The restrike gives the heaviest blow in a progressive stamping die. Its force should go straight down to the press bolster, and not bend the die's base plate.

- Load: 1,000 kN downward at every stroke, through a block that stands on the plate from x -170 to x 205 across the die.
- The support fills the 245 mm between bolster and plate, centred under the station. The plate is 100 mm thick and can be drilled to suit.
- Lifter posts move up and down through the plate, at x ±258 and 65 mm ahead of the station's centre. Each carries a washer of 60 mm diameter under the plate.
- It must be possible to tighten the support with the block in place.
- Surroundings: oil and falling scrap.
- Quantity: one a year.

A plain upright bar does this job: 560 mm across the die, 65 mm along the feed and 245 mm high. It is milled from mild steel S235 and painted.

The load sets no high demand. 1,000 kN over 560 x 65 mm is 27 MPa, about an eighth of the yield strength of S235.

The thickness is limited by the lifter posts. Their washers reach to 35 mm from the station's centre, and the bar's face lies at 32.5 mm, so they pass with 2.5 mm to spare. 

Two M20 threads in the top hold the bar to the plate. They lie at x ±240, beyond both ends of the block above, so their screws can be reached from the deck. The length of 560 mm leaves 40 mm of bar beyond each thread's axis. Each screw engages 30 mm.

CAD program (build123d, mm):

```python
"""Restrike parallel."""

from collections import defaultdict, namedtuple
from math import copysign, sqrt
from build123d import *

Thread = namedtuple("Thread", "pitch clear bore head key")
METRIC = {
    5: Thread(0.8, 5.5, 10, 8.5, 4), 6: Thread(1, 6.6, 11, 10, 5), 8: Thread(1.25, 9, 15, 13, 6),
    10: Thread(1.5, 11, 18, 16, 8), 12: Thread(1.75, 13.5, 20, 18, 10), 16: Thread(2, 17.5, 26, 24, 14),
    20: Thread(2.5, 22, 33, 30, 17), 30: Thread(3.5, 33, 48, 45, 22),
}
TAP_DRILL = {5: 4.2, 6: 5, 8: 6.8, 10: 8.5, 12: 10.2, 16: 14, 20: 17.5, 30: 26.5}
Fix = namedtuple("Fix", "size length seat screws dowel dowels", defaults=(0, ()))
DOWEL_LENGTH, DOWEL_ROOM = {4: 12, 8: 24, 10: 30, 12: 40, 20: 60}, 3
EDGE_BREAK = 0.5  # on the square edges of the large plates
HANGING = (Align.CENTER, Align.CENTER, Align.MAX)
FLIP = Rot(180, 0, 0)
SIDES = (1, -1)


def both(points):
    """The points and their mirror images across the centre line."""
    return [(side * x, y) for side in SIDES for x, y in points]


def along(*ys, x=0):
    return [(x, y) for y in ys]


def span(x0, x1, y0, y1):
    return [(x0, y0), (x1, y0), (x1, y1), (x0, y1)]


LENGTH = 4000
WIDTH = 1180
PARALLEL_H = 245
EDGE = WIDTH / 2
PITCH, FIRST_STATION = 330, 1220
STATION = [FIRST_STATION + k * PITCH for k in range(9)]
STRIP_EDGE = 260
COIL_LEFT_EDGE = 284
Parallel = namedtuple("Parallel", "thick ys screws dowels feet width", defaults=((), False, WIDTH))
END_PARALLEL = Parallel(55, (27.5,), [(560, 0), (448, 0), (110, 0)])
PARALLELS = {
    "End parallel": END_PARALLEL,
    "Exit parallel": END_PARALLEL._replace(ys=(LENGTH - END_PARALLEL.thick / 2,)),
    "Thin parallel": Parallel(50, (265,), [(558, 0), (417, 0), (110, 0)]),
    "Trim parallel": Parallel(55, (815,), [(500, 0), (433, 0), (110, 0)]),
    "Draw parallel": Parallel(65, (1238,), [(538, 0), (474, 0), (110, 0)]),
    "Fork parallel": Parallel(65, (1810, 2818), [(550, 0), (413, 0), (110, 0)]),
    "Form parallel": Parallel(65, (2050, 3142), [(560, 0), (485, 0), (190, 0)]),
    "Restrike parallel": Parallel(65, (STATION[3],), [(240, 0)], width=560),  # takes the heaviest blow straight to the bolster
    "Entry foot": Parallel(85, (512,), [(557, -16), (478, 22), (110, 0)], [(170, 0)], True),
    "Middle foot": Parallel(85, (1512, 2512), [(556, -16), (478, -16), (483, 22), (178, -16)], [(517, -16)], True),
    "Exit foot": Parallel(85, (3512,), [(560, 22), (470, -16), (437, 22), (215, 0)], [(476, 22)], True),
}
PARALLEL_FIX = {name: Fix(20, 90, 60, both(p.screws), 20, both(p.dowels)) for name, p in PARALLELS.items()}
FOOT_OUT, FOOT_T, FOOT_FILLET = 112, 55, 12
FOOT_SLOT, FOOT_SLOT_DEPTH = 28, 85  # for the M24 bolts of T-slot 28, ISO 299
RELIEF_DEPTH, RELIEF_LEAST = 160, 50
CENTRE_MARK_W, CENTRE_MARK_DEPTH = 8, 2
CENTRE_MARKS = ([span(x - CENTRE_MARK_DEPTH, x + CENTRE_MARK_DEPTH, (LENGTH - CENTRE_MARK_W) / 2, (LENGTH + CENTRE_MARK_W) / 2) for x in (EDGE, -EDGE)]
                + [span(-CENTRE_MARK_W / 2, CENTRE_MARK_W / 2, y - CENTRE_MARK_DEPTH, y + CENTRE_MARK_DEPTH) for y in (0, LENGTH)])
WASHER_D = 60
ENTRY_POSTS = [(side * 345, y, turn) for side in SIDES for y, turn in ((118, 0), (850, 180))]
RAIL_POSTS = [(345, 1035, 180), (258, 1645, 0), (345, 1943, 180), (258, 2145, 0), (345, 2560, 0), (258, 3005, 0), (345, 3335, 180)]
TABLE_POSTS = [(15, 3478, 180), (105, 3590, 0)]
ENTRY_SPRINGS = both(along(207, 765, x=349)) + [(0, 805)]
RAIL_SPRINGS = [(286, 1030), (334, 1582), (286, 1972), (334, 2163), (286, 2584), (344, 2870), (344, 3440)]
TABLE_SPRINGS = along(3459, 3565, x=235)  # in line with the rail that pushes the table down
SCRAP_PLAY = 3
WAY_LEAST = 16
BACK_RELIEF = 1
PILOT_X = 242
PILOT_D = 10
FIRST_PILOT_Y = 105
RIBBON_W, STEM_HALF, TIE_FROM, TIE_TO, TIE_CUT, CARRIER_EDGE = 12, 11, 88, 100, 10, 230
BlankEnd = namedtuple("BlankEnd", "crown corner slot")
BLANK_ENDS = {1: BlankEnd(220, 206, 6), -1: BlankEnd(198, 198, 10)}
Trim = namedtuple("Trim", "y length before cuts screws dowels")
TRIMS = {
    "Middle": Trim(227, 138, 3, [("inner", -60, 54)],
                   (along(-45, 45, x=248), along(-45, 45, x=240)), (along(-20, 20, x=248), along(-20, 20, x=240))),
    "Long": Trim(405, 174, 3, [("corner", TIE_TO, PITCH - TIE_TO), ("across", TIE_TO, TIE_TO + TIE_CUT),
                               ("across", PITCH - TIE_TO - TIE_CUT, PITCH - TIE_TO), ("outer", PITCH - TIE_TO - TIE_CUT, PITCH - TIE_FROM)],
                 ([(256, -40), (200, 72)], [(246, -73), (200, 72)]), ([(256, -12), (264, 42)], [(245, -20), (246, 70)])),
    "Short": Trim(617, 114, 2, [("inner", 48, TIE_FROM), ("outer", STEM_HALF, 103)],
                  ([(200, -38), (263, 30)], [(200, -38), (250, -20)]), ([(200, 20), (263, -30)], [(252, -44), (245, 40)])),
    "Last": Trim(866, 174, 1, [("inner", -TIE_FROM, -54), ("outer", -94, -STEM_HALF)],
                 ([(263, -62), (200, 62)], [(200, -8), (225, 62)]), ([(263, -20), (200, 30)], [(245, -70), (200, 30)])),
}
FEED_NOTCH, FEED_SLOT = (-275, 115, 30, 12), (-265, 106, 10, 30)
EDGE_TRIMS = {"Long": (342, 425), "Short": (620, 674), "Last": (779, 953)}
TRIM_STEELS = {f"{size} {kind} steel": (size, side) for size in TRIMS for side, kind in zip(SIDES, ("side", "edge"))}
SLIT_Y = FIRST_STATION - 1.5 * PITCH
SLIT = [(-212, -140, -18, 8), (-150, 64, -8, 8), (54, 184, -5, 5), (174, 200, -8, 8), (190, 212, -18, 8)]
FirstSteel = namedtuple("FirstSteel", "outline fix openings")
FIRST_STEELS = {
    "Corner steel": FirstSteel([(122, 25), (240, 25), (278, 63), (278, 138), (243, 138), (122, 98)],
                               Fix(10, 30, 15, [(200, 41), (140, 80), (262, 122)], 8, [(150, 45), (258, 76)]),
                               [(202, 74, 24, 18), (PILOT_X, FIRST_PILOT_Y, PILOT_D, PILOT_D)]),
    "Notch steel": FirstSteel([(-200, 25), (-102, 25), (-102, 108), (-200, 108)],
                              Fix(10, 30, 15, [(-118, 42), (-182, 42)], 8, [(-160, 46), (-114, 92)]), [(-163, 74, 46, 18)]),
    "Pilot steel": FirstSteel([(-287, 25), (-224, 25), (-224, 138), (-287, 138)],
                              Fix(10, 30, 15, [(-270, 42), (-240, 72)], 8, [(-272, 70), (-236, 127)]),
                              [FEED_NOTCH, FEED_SLOT, (-PILOT_X, FIRST_PILOT_Y, PILOT_D, PILOT_D)]),
}
SHELL_LEFT = -170
Band = namedtuple("Band", "start end radius")
WAIST = Band(43, 72, 84)
OVAL_X = 121
FLANK_SEAT = 102
FLANK_WAY = (-208, 213, STATION[1] + FLANK_SEAT, STATION[2] - FLANK_SEAT)  # from and to across, from and to along
TRIM_RIGHT = 198
END_STEEL_T = 26
END_STEEL_OVER = 4
CUTOFF_LEFT = SHELL_LEFT + END_STEEL_T
CUTOFF_RIGHT = TRIM_RIGHT - END_STEEL_T
END_STEELS = {"Tail steel": (CUTOFF_RIGHT, TRIM_RIGHT), "Flange steel": (CUTOFF_LEFT, SHELL_LEFT)}  # x of back and cutting face
CROWN_HOLE_X = 14
SLUG_WAYS = {4: (CROWN_HOLE_X, 0, 30, 26), 6: (OVAL_X, 0, 30, 50)}  # by station
Cam = namedtuple("Cam", "x radius turn width plate plate_x punch_x")
CAMS = {"Side": Cam(58, WAIST.radius, 0, 120, 110, 0, 10), "Neck": Cam(-139, 86.5, -30, 92, 75, -4, -24)}
SIDE_HOLE_Z = 14
DROP_BEHIND = 25
DROP_WAY_D = 14
CARRIER_Y = 3710
CARRIER_CUTS = (-85, 55)
SLUG_WAY_IN, EXIT_WAY_OUT, EXIT_WAY_FROM, EXIT_WAY_TO = 194, 272, 3745, 3982
HOLDER_PIN_AT = (331, 38)


def spots(places, points):
    return [at * Pos(x, y) for at in places for x, y in points]


ALL_POSTS = ENTRY_POSTS + [(side * x, y, turn) for side in SIDES for x, y, turn in RAIL_POSTS] + TABLE_POSTS
ALL_LIFT_SPRINGS = ENTRY_SPRINGS + both(RAIL_SPRINGS) + TABLE_SPRINGS
HOLDER_PINS = [(x, y + STATION[0]) for x, y in both([HOLDER_PIN_AT])]
BUSHES = [(x, y) for x, y, _ in ALL_POSTS] + HOLDER_PINS
SIDE_HOLES = [Location((cam.x, -sqrt(cam.radius ** 2 - SIDE_HOLE_Z ** 2), SIDE_HOLE_Z), (0, 0, cam.turn)) for cam in CAMS.values()]
DROPS = [tuple(at.position)[:2] for at in spots(SIDE_HOLES, [(0, DROP_BEHIND)])]


def middle_and_size(x0, x1, y0, y1):
    return (x0 + x1) / 2, (y0 + y1) / 2, abs(x1 - x0), abs(y1 - y0)


def slots(spans, side=1, y=0):
    """Openings (x, y, width, length) from their limits across and along."""
    return [middle_and_size(side * x0, side * x1, y + y0, y + y1) for x0, x1, y0, y1 in spans]


def widened(rows, play=SCRAP_PLAY):
    return [(x, y, w + 2 * play, l + 2 * play) for x, y, w, l in rows]


def lanes(side):
    """From and to across, of each kind of cut at one end of the blank."""
    crown, corner, slot = BLANK_ENDS[side]
    ribbon = crown + slot + RIBBON_W
    return {"inner": (crown, crown + slot), "outer": (ribbon, ribbon + slot), "corner": (corner, CARRIER_EDGE), "across": (corner, ribbon + slot)}


def steel_slots(size, side, y=0, **wider):
    """A side steel's openings. The ribbons' ends need no cuts of their own where they lie within the corner's."""
    trim, across = TRIMS[size], lanes(side) | wider
    cuts = [(*across[lane], y0, y1) for lane, y0, y1 in trim.cuts if lane != "across" or across[lane] != across["corner"]]
    return slots(cuts, side, FIRST_STATION - trim.before * PITCH - trim.y + y)


def steel_ways(size, side):
    """The ways under a side steel; two slots that lie side by side share one."""
    trim, across = TRIMS[size], lanes(side)
    shared = {"inner": (across["inner"][0], across["outer"][1])} if len(trim.cuts) > 1 else {}
    more = WAY_LEAST - BLANK_ENDS[side].slot
    return [(x, y, w + (2 * SCRAP_PLAY if size == "Long" and w > WAY_LEAST else more), l + 2 * SCRAP_PLAY)
            for x, y, w, l in steel_slots(size, side, trim.y, **shared)]


def around(rows):
    """One opening that takes in all of these."""
    xs, ys = ([row[k] + side * row[k + 2] / 2 for row in rows for side in SIDES] for k in (0, 1))
    return middle_and_size(min(xs), max(xs), min(ys), max(ys))


def exit_ways(face):
    """Beside an end steel's cutting face: the way of the carrier, widened where the shell's end needs it."""
    inner, carrier = abs(face) - END_STEEL_OVER, (SLUG_WAY_IN, EXIT_WAY_OUT, CARRIER_Y + CARRIER_CUTS[0] - SCRAP_PLAY, EXIT_WAY_TO)
    return slots([carrier, (inner, EXIT_WAY_OUT, EXIT_WAY_FROM, EXIT_WAY_TO)] if inner < SLUG_WAY_IN else [carrier], copysign(1, face))


CUT_OPENINGS = slots(SLIT, y=SLIT_Y) + [row for steel in FIRST_STEELS.values() for row in steel.openings]
EDGE_SCRAP = {size: middle_and_size(*(BACK_RELIEF - SCRAP_PLAY - x for x in (COIL_LEFT_EDGE, STRIP_EDGE)), *ends)
              for size, ends in (EDGE_TRIMS | {"Long": (EDGE_TRIMS["Long"][0], FEED_NOTCH[1] - FEED_NOTCH[3] / 2 + PITCH)}).items()}
SIDE_WAYS = [steel_ways(size, side) + widened([EDGE_SCRAP[size]] if side < 0 and size in EDGE_SCRAP else []) for size, side in TRIM_STEELS.values()]
PLATE_WAYS = (widened(widened(CUT_OPENINGS) + [around(rows) for rows in SIDE_WAYS], 2 * BACK_RELIEF) + [middle_and_size(*FLANK_WAY)]
              + [row for _, face in END_STEELS.values() for row in exit_ways(face)]
              + widened([(x, STATION[k], w, l) for k, (x, _, w, l) in SLUG_WAYS.items()] + [(x, y + STATION[6], DROP_WAY_D, DROP_WAY_D) for x, y in DROPS]))
UNDER_PLATE = [(x, y, WASHER_D + 10, WASHER_D + 10) for x, y in BUSHES] + [(x, y, 100, 30) for x, y in ALL_LIFT_SPRINGS] + PLATE_WAYS


def hollow(floor, depth, root):
    """The room over a pocket's floor, with a radius where floor and wall meet."""
    with BuildPart() as room:
        raise_up(floor, depth)
        if root:
            fillet(room.edges().group_by(Axis.Z)[0], root)
    return room.part


def thread_room(size, engaged):
    """Threaded two pitches deeper than the screw goes, drilled three pitches deeper again."""
    pitch = METRIC[size].pitch
    with BuildPart() as room:
        Cylinder(size / 2, engaged + 2 * pitch, align=HANGING)
        Cylinder(TAP_DRILL[size] / 2, engaged + 5 * pitch, align=HANGING)
    return room.part


def dowel_depth(d):
    return DOWEL_LENGTH[d] / 2 + DOWEL_ROOM


def seats(fixings):
    """The tapped and reamed holes that a host has for (fix, places) pairs."""
    rooms = []
    for fix, places in fixings:
        thread = thread_room(fix.size, fix.length - fix.seat)
        rooms += [at * thread for at in spots(places, fix.screws)]
        if fix.dowels:
            reamed = FLIP * hollow(openings([(0, 0, fix.dowel, fix.dowel)], 0), dowel_depth(fix.dowel), 0)
            rooms += [at * reamed for at in spots(places, fix.dowels)]
    add(rooms, mode=Mode.SUBTRACT)


def outline(points, radius=0):
    with BuildSketch() as shape:
        with BuildLine():
            Polyline(*points, close=True)
        make_face()
        if radius:
            fillet(shape.vertices(), radius)
    return shape.sketch


def openings(rows, radius):
    """Rounded openings (x, y, width, length); one as long as it is wide is round."""
    with BuildSketch() as shape:
        for x, y, w, l in rows:
            with Locations((x, y)):
                Circle(w / 2) if w == l else RectangleRounded(w, l, radius)
    return shape.sketch


def raise_up(sketch, height, z=0, mode=Mode.ADD):
    extrude(Pos(0, 0, z) * sketch, height, dir=(0, 0, 1), mode=mode)


def cut_up(sketch, height, z=0):
    raise_up(sketch, height, z, Mode.SUBTRACT)


def run_x(points, x0, x1, mode=Mode.SUBTRACT, radius=0):
    """A section of (y, z) points carried along x."""
    extrude(Plane.YZ.offset(x0) * outline(points, radius), x1 - x0, dir=(1, 0, 0), mode=mode)


def edge_breaks(blank):
    """What a chamfer mill takes off each square outside edge of a blank: the corners of its section, and its run along the edge."""
    normals = defaultdict(list)
    for axis in (Axis.X, Axis.Y, Axis.Z):
        for face in blank.faces().filter_by(axis):
            for edge in face.edges():
                normals[edge].append(face.normal_at())
    square, reach = [(edge, *pair) for edge, pair in normals.items() if len(pair) == 2 and edge.length > 5], EDGE_BREAK + 1
    return [([edge @ 0 + corner for corner in (u - v * reach, v - u * reach, u + v)], edge @ 1 - edge @ 0)
            for edge, u, v in square if not blank.is_inside(edge.center() + (u - v) * EDGE_BREAK)]


def add_deburred(blank):
    """The blank, with its square edges broken."""
    add(blank)
    add([Solid.extrude(Face(Wire.make_polygon(section)), run) for section, run in edge_breaks(blank)], mode=Mode.SUBTRACT)


def reliefs(row):
    """From and to of each notch that a parallel needs; near neighbours run together."""
    spans = []
    for x0, x1 in sorted((x - max(w, RELIEF_LEAST) / 2, x + max(w, RELIEF_LEAST) / 2)
                         for x, y, w, l in UNDER_PLATE for at in row.ys if abs(y - at) < (row.thick + l) / 2 - 5):
        if spans and x0 < spans[-1][1] + 25:
            spans[-1][1] = max(x1, spans[-1][1])
        else:
            spans.append([x0, x1])
    return spans


def parallel_outline(row):
    with BuildSketch() as side_view:
        Rectangle(row.width, PARALLEL_H, align=(Align.CENTER, Align.MIN))
        if row.feet:
            Rectangle(WIDTH + 2 * FOOT_OUT, FOOT_T, align=(Align.CENTER, Align.MIN))
            fillet([v for v in side_view.vertices() if abs(v.Y - FOOT_T) < 1 and abs(v.X) < EDGE + 1], FOOT_FILLET)
    return side_view.sketch


def centre_marks(row):
    """The marks of the plate's end faces run on down the parallels that are flush with them."""
    return [[(x, y - at) for x, y in mark] for mark in CENTRE_MARKS for at in row.ys if any(abs(y - at) < row.thick / 2 for _, y in mark)]


def parallel_blank(row):
    with BuildPart() as p:
        extrude(Plane.XZ * parallel_outline(row), row.thick / 2, both=True)
        if row.feet:
            with BuildSketch():
                with Locations(*both([(EDGE + FOOT_OUT, 0)])):
                    SlotOverall(2 * FOOT_SLOT_DEPTH, FOOT_SLOT)
            extrude(amount=FOOT_T, mode=Mode.SUBTRACT)
        # a ridge in each notch sheds scrap and oil
        half, ridge = row.thick / 2, PARALLEL_H - RELIEF_DEPTH
        for x0, x1 in reliefs(row):
            run_x([(-half, ridge - half), (0, ridge), (half, ridge - half), (half, PARALLEL_H), (-half, PARALLEL_H)], x0, x1)
    return p.part


name = "Restrike parallel"

row = PARALLELS[name]
with BuildPart() as p:
    add_deburred(parallel_blank(row))
    for mark in centre_marks(row):
        cut_up(outline(mark), PARALLEL_H)
    seats([(PARALLEL_FIX[name], [Pos(0, 0, PARALLEL_H)])])

result = p.part
```
